Three of these hold a sensor plate ahead of a glider's pressure cap, in a nose full of sea water; that makes 60 a year. The cap has a blind M8 thread, 14 mm deep, for each. The plate is 8 mm thick with 6.6 mm holes, and an M6 × 20 screw with a 1.6 mm washer comes through it from the front. Cap face and plate must stand 156 mm apart. Plate, instruments and ballast weigh up to 3 kg, snatched sideways at 2 g when the glider is lifted, so each pillar bears 20 N at its far end.

Worked as a plain cantilever, 20 N at 156 mm makes 3.1 N m at the cap. A 12 mm hexagon has a section modulus of at least 180 mm³, so it sees 17 MPa. Hexagon bar also gives the spanner its flats along the whole length, with no milling.

I saw the bar and turn an M8 stud on one end, 12 mm long, so it can't bottom in the 14 mm thread. A neck 6.2 mm across and 2.5 mm long lets the hexagon seat square on the cap. Even if that seat did nothing, the neck would carry the moment at 3,120/23.4 = 133 MPa.

The other end is tapped M6, 14 mm deep; the screw enters 10.4 mm. The material is 6061-T6, anodised. In sea water it is a better partner for an aluminium cap than a stainless pillar.

The part in CadQuery (millimetres):

```python
"""Frame pillar."""

import math

import cadquery as cq

PITCH = {3: 0.5, 4: 0.7, 5: 0.8, 6: 1, 8: 1.25, 10: 1.5}
PILLAR_L = 156
PILLAR_AF = 12
PILLAR_THREAD = 12


def tapped(d, depth, pitch=None):
    """A blind thread with its deeper core hole."""
    pitch = pitch or PITCH[d]
    core = round(d - pitch + 0.01, 1)
    core_depth = depth + round(1.7 * pitch, 1)
    return (
        cq.Workplane("XZ")
        .polyline([
            (0, 0),
            (d / 2, 0),
            (d / 2, -depth),
            (core / 2, -depth),
            (core / 2, -core_depth),
            (0, -core_depth - 0.3 * core),
        ])
        .close()
        .revolve(360, (0, 0), (0, 1))
    )


PILLAR_NECK, PILLAR_TAP = 2.5, 14

pillar = (
    cq.Workplane("XY")
    .polygon(6, PILLAR_AF / math.cos(math.pi / 6))
    .extrude(PILLAR_L)
    .faces("<Z").workplane()
    .circle(3.1)
    .extrude(PILLAR_NECK)
    .faces("<Z").workplane()
    .circle(4)  # M8
    .extrude(PILLAR_THREAD - PILLAR_NECK)
    .faces("<Z").edges()
    .chamfer(0.8)
    .cut(tapped(6, PILLAR_TAP).translate((0, 0, PILLAR_L)))
)

result = pillar
```
